Floor of a heated shaker chamber, above the drive and electrics. Positions are from its middle, x right, y back.

- Rests on side rails, from x = ±289.5 outward, and a front rail. Eight M4 screws at x = ±303, y = -283, -150, 15, 280 clamp housing and deck to the rails.
- Room: x ±331, y -342.3 to 342.
- The drive's carrier circles about (0, -76), reaching 161 mm sideways and 177 mm back. Its bosses rise 3 mm past the deck's underside.
- Belt, carrier and motor bolts (13 mm heads at x = -172, y = 0 and 108) are serviced from above.
- Removable cover: 424 mm square about (0, -76), M4 screws at ±204.5 and ±68.2 along each edge.
- Rear wall: M4 screws at x = ±165, ±260, y = 214. They also earth the floor, through its threads. Its seals end at y = 232; cables rise behind.
- Drain pipe: 19.05 mm, at (130, 172).
- Carries housing and hood, not the tray's load. 55 °C, 1 litre spills, 70% ethanol.
- 400 a year.

One plate has to hold the housing, catch spills and still open wide enough to service the drive.

I cut it from 6.35 mm aluminium, drill and tap it, then powder coat it with the tapped holes and the drain hole masked. Bare threads let the screws in and let those of the rear wall earth the plate. That thickness gives nine turns of M4 thread, so the 16 screws of the cover and rear wall need no nuts underneath.

The hatch is 394 mm square. The carrier runs partly within the deck's thickness, and the hatch clears its sweep by about 20 mm at the back. The rear motor bolt sets the limit: its head is 6.5 mm from the hatch's edge, so a key still reaches it. Round the hatch, the cover has a 15 mm land for its gasket, with the screws along the middle.

Behind y = 232 the plate is cut away over 578 mm for the cables. Two 37 mm legs remain on the rails and carry the housing's rear screws.

The drain hole is 19.2 mm, a close fit for bonding the pipe. It has to stay bare: a coat of 0.08 mm a side would leave 19.04 mm, and the pipe would not enter. It lies between the cover and the rear wall, clear of both.

CAD program (CadQuery, mm):

```python
"""Deck."""

import cadquery as cq

M4_CLEAR = 4.5
HALF, FRONT, REAR = 326, -342, 342
DECK_T, DECK_SCREW_X, DECK_SCREW_YS = 6.35, 303, (-283, -150, 15, 280)
HATCH = 394
COVER_SCREW = 204.5
DRAIN_AT = (130, 172)
DRAIN_HOLE = 19.2
ORBIT_Y = -76
WALL_Y = 200
FLANGE_X = 293
WALL_SCREWS, BAY_Y = [(x, WALL_Y + 14) for x in (-260, -165, 165, 260)], 232
SIDES = (-1, 1)


def four(x, y):
    return [(i * x, j * y) for i in SIDES for j in SIDES]


DECK_SCREWS = [(s * DECK_SCREW_X, y) for s in SIDES for y in DECK_SCREW_YS]
COVER_SCREWS = four(COVER_SCREW, COVER_SCREW) + four(COVER_SCREW, COVER_SCREW / 3) + four(COVER_SCREW / 3, COVER_SCREW)
DECK_TAPS = WALL_SCREWS + [(x, ORBIT_Y + y) for x, y in COVER_SCREWS]


bay = (
    cq.Workplane("XY")
    .box(2 * (FLANGE_X - 4), REAR - BAY_Y, DECK_T, centered=(True, False, False))
    .edges("|Z and <Y")
    .fillet(8)
    .translate((0, BAY_Y, 0))
)

# opens on the belt, the motor's bolts and the carrier
hatch = (
    cq.Workplane("XY")
    .box(HATCH, HATCH, DECK_T, centered=(True, True, False))
    .edges("|Z")
    .fillet(8)
    .translate((0, ORBIT_Y, 0))
)

result = (
    cq.Workplane("XY")
    .box(2 * HALF, REAR - FRONT, DECK_T, centered=(True, False, False))
    .translate((0, FRONT, 0))
    .edges("|Z and <Y")
    .fillet(2)
    .cut(bay)
    .cut(hatch)
    .faces(">Z")
    .workplane(origin=(0, 0, 0))
    .pushPoints([DRAIN_AT])
    .hole(DRAIN_HOLE)
    .pushPoints(DECK_SCREWS)
    .hole(M4_CLEAR)
    .pushPoints(DECK_TAPS)
    .hole(4)
)
```
